Body between a robot's roll and bend joints. Datum: where the wrist axes cross; x forward along roll, y along bend; mm.

- Roll reducer: face x −237, spigot 166 × 3, eight M10 on 142, screwed from the front.
- Bend reducer: face y −62, spigot 148 × 3, eight M10 on 120.
- The hand's other side rides on a 60 × 78 × 10 bearing at y 68 to 78. Its seal runs on a sleeve of bore 60, pressed on from y 59 to 68.
- Cross shaft: bearings 20 × 47 × 14 from y 44 and 71.
- Roll-axis shaft: bearings 60 × 78 × 10 from x −50, 60 × 85 × 13 from x −200, both rearward. A 1 mm shim lies ahead of the larger.
- Two 12 mm stems pass the rear flange at y −72, z ±9.
- Line bracket: face y −54, two M5 at x −158 and −138, z −31.

The hand swings ±125°; its edge then comes within 51 of the roll axis near x −155. Load: 1,619 N, 581 ahead. Greased gears inside, coolant outside. 20 yearly.

The hand's swing decides the shape. The neck is about 112 thick from side to side. At that height it would be struck at 125°, so it is flattened to 48 above and below the axis, which leaves 3 mm. The wall there is still 7.5 mm over the 81 bore.

At the start of the flats, 180 behind the centre, the load makes 1,619 × 0.761 = 1.23 kN m, or about 14 MPa. Ductile iron leaves ample room for braking.

On the bend axis, one spigot does two jobs: the hand's bearing sits outside on 60, and one cross-shaft bearing inside in 47. The other sits deeper in the same bore. Nested like this, they take little extra width.

At 20 a year the body is sand cast with open cores. Seats for the reducers and bearings are machined from three sides. The roll bearings enter from the rear in steps, 78 before 85. Two threaded ports serve the grease.

The part in CadQuery (millimetres):

```python
"""Wrist housing."""

import math
import cadquery as cq

FOREARM = 1280
PLAY = 0.06
RING_PRESS = 0.01
LEAD_IN = 0.8
PITCH = {5: 0.8, 10: 1.5}
CLEAR = {10: 11}
DRILL_POINT = 140
CIRCLIP_D, CIRCLIP_GROOVE = 49.5, 1.85
PORT_D, PORT_THREAD, PORT_PITCH = 10, 13, 1  # ports for DIN 71412 nipples


def polar(r, angle):
    return r * math.cos(math.radians(angle)), r * math.sin(math.radians(angle))


def circle_of(pcd, count, start=0):
    return [polar(pcd / 2, start + k * 360 / count) for k in range(count)]


def turned(axis, profile, at=(0, 0)):
    """A profile of (diameter, place along the axis[, radius]) revolved about an axis through at."""
    u, v = at
    plane = {
        "x": cq.Plane((0, u, v), (0, 1, 0), (0, 0, -1)),
        "y": cq.Plane((u, 0, v), (0, 0, -1), (1, 0, 0)),
        "z": cq.Plane((u, v, 0), (-1, 0, 0), (0, 1, 0)),
    }[axis]
    points = [(p[0] / 2, p[1]) for p in profile]
    sketch = cq.Sketch().polygon(points + points[:1])
    for point, p in zip(points, profile):
        if len(p) > 2:
            corner = cq.selectors.NearestToPointSelector((*point, 0))
            sketch = sketch.vertices(corner).fillet(p[2]).reset()
    return cq.Workplane(plane).placeSketch(sketch).revolve(360, (0, 0, 0), (0, 1, 0))


def rod(axis, d, start, end):
    return turned(axis, [(0, start), (d, start), (d, end), (0, end)])


def inward(side):
    return -1 if side[0] == "+" else 1


def seat(side, at, d, depth):
    """A flat-bottomed bore with a lead-in. side: "+x" to "-z"."""
    way = inward(side)
    end = at + way * depth
    return turned(side[1], [(0, at), (d + 2 * LEAD_IN, at), (d, at + way * LEAD_IN), (d, end), (0, end)])


def drilled(side, at, spots, *steps):
    """Holes in steps of (diameter, depth), the last one ending in a drill point."""
    way = inward(side)
    profile, start = [(0, at)], 0
    for d, depth in steps:
        profile += [(d, at + way * start), (d, at + way * depth)]
        start = depth
    tip = d / 2 / math.tan(math.radians(DRILL_POINT / 2))
    profile.append((0, at + way * (start + tip)))
    return cq.Compound.makeCompound([turned(side[1], profile, spot).val() for spot in spots])


def tapped(side, at, spots, d, depth):
    return drilled(side, at, spots, (d, depth), (d - PITCH[d], depth + 2 * PITCH[d]))


def port(side, at, spot):
    return drilled(side, at, [spot], (PORT_D, PORT_THREAD), (PORT_D - PORT_PITCH, 16))


def zero_mark(side, at, spot):
    """One lies on each side of a joint. A two-pin gauge enters both at the joint's zero, where the encoder is set"""
    return drilled(side, at, [spot], (6, 8))


ROLL_BACK, ROLL_CARRIER, ROLL_OUT_HOLES = 43, 166, circle_of(142, 8, 22.5)
BEND_CARRIER, BEND_OUT_HOLES = 148, circle_of(120, 8, 22.5)
STEM_WAY = 12.5
STEMS = [(-72, -9), (-72, 9)]
STUB_D = 20
BIG_BEARING = (60, 78, 10)
NECK_BEARING = (60, 85, 13)
CROSS_BEARING = (STUB_D, 47, 14)
BELL_FACE = 1000
ROLL_FACE = BELL_FACE + ROLL_BACK
BIG_SEAT, CROSS_SEAT = BIG_BEARING[1] - RING_PRESS, CROSS_BEARING[1] - RING_PRESS
WRIST_BACK, WRIST_FLANGE_X, NECK_HALF = ROLL_FACE - FOREARM, -218, 48
BEND_FACE, WRIST_SIDE = -62, 58
WRIST_NECK = [(0, WRIST_BACK - 3), (186, WRIST_BACK - 3), (186, WRIST_FLANGE_X, 3), (114, WRIST_FLANGE_X, 4), (112, 0), (0, 0)]
WRIST_BARREL = [
    (0, BEND_FACE - 3), (182, BEND_FACE - 3), (182, -48, 3), (164, -46), (160, -34, 4), (102, -14, 10),
    (102, WRIST_SIDE, 3), (74, WRIST_SIDE), (74, WRIST_SIDE + 1), (0, WRIST_SIDE + 1),
]
SIDE_SPIGOT_END = 85
NECK_BEARINGS = (50, 200)
CROSS_BEARINGS = (44, 71)
SHIM = (28, STUB_D + 0.1, 1)
CIRCLIP_Y = CROSS_BEARINGS[0] + CROSS_BEARING[2]
NECK_PAD_Y = -54
NECK_PAD_SCREWS = [(-158, -31), (-138, -31)]

# neck, flattened above and below
housing = turned("x", WRIST_NECK)
for s in (1, -1):
    flat = (
        cq.Workplane("XZ")
        .polyline([(-196, s * 60), (-178, s * NECK_HALF), (5, s * NECK_HALF), (5, s * 60)])
        .close()
        .extrude(60, both=True)
    )
    housing = housing.cut(flat)

# barrel and side spigot
housing = housing.union(turned("y", WRIST_BARREL))
housing = housing.union(rod("y", BIG_BEARING[0] + RING_PRESS, WRIST_SIDE, SIDE_SPIGOT_END))

# pads on the neck and the flange
top_pad = cq.Workplane("XY", origin=(-94, 0, NECK_HALF - 4)).rect(24, 52).extrude(12).edges("|Z").fillet(4)
flange_pad = (
    cq.Workplane("YZ", origin=(WRIST_FLANGE_X - 14, 84.5, 0))
    .rect(15, 104)
    .extrude(-194 - (WRIST_FLANGE_X - 14))
    .edges("|X")
    .fillet(3)
)
neck_pad = cq.Workplane("XZ", origin=(-148, -38, -30)).rect(40, 20).extrude(-38 - NECK_PAD_Y).edges("|Y").fillet(4)
housing = housing.union(top_pad).union(flange_pad).union(neck_pad)

# cored cavities
housing = (
    housing.cut(turned("y", [(0, BEND_FACE - 3), (82, BEND_FACE - 3), (82, 41, 3), (0, 41)]))
    .cut(rod("y", 37, 0, SIDE_SPIGOT_END))
    .cut(rod("x", BIG_BEARING[1] + 2, -NECK_BEARINGS[0] + 2, 0))
    .cut(rod("x", BIG_BEARING[1] + 3, -NECK_BEARINGS[1] + 4, -NECK_BEARINGS[0] - 14))
)

# roll reducer's face and the neck bearings
housing = (
    housing.cut(drilled("-x", WRIST_BACK, ROLL_OUT_HOLES, (CLEAR[10], 21)))
    .cut(seat("-x", WRIST_BACK - 3, ROLL_CARRIER + PLAY, 3))
    .cut(seat("-x", WRIST_BACK, NECK_BEARING[1] - RING_PRESS, SHIM[2] - WRIST_BACK - NECK_BEARINGS[1]))
    .cut(seat("-x", SHIM[2] - NECK_BEARINGS[1], BIG_SEAT, NECK_BEARINGS[1] - NECK_BEARINGS[0] + 3))
)

# bend reducer's face
housing = housing.cut(seat("-y", BEND_FACE - 3, BEND_CARRIER + PLAY, 3)).cut(
    tapped("-y", BEND_FACE, BEND_OUT_HOLES, 10, 18)
)

# cross bearings and their circlip
housing = (
    housing.cut(seat("+y", SIDE_SPIGOT_END, CROSS_SEAT, SIDE_SPIGOT_END - CROSS_BEARINGS[0]))
    .cut(rod("y", 41, CROSS_BEARINGS[0] - 4, CROSS_BEARINGS[0]))
    .cut(rod("y", CIRCLIP_D, CIRCLIP_Y, CIRCLIP_Y + CIRCLIP_GROOVE))
)

# ports, zero marks and line fixings
housing = (
    housing.cut(port("+z", 51, (0, 30)))
    .cut(port("-z", -51, (0, 30)))
    .cut(zero_mark("-z", -93, (-229, 0)))
    .cut(zero_mark("-z", -91, (0, -56)))
    .cut(drilled("-x", WRIST_BACK, STEMS, (STEM_WAY, 21)))
    .cut(tapped("-y", NECK_PAD_Y, NECK_PAD_SCREWS, 5, 11))
)

result = housing
```
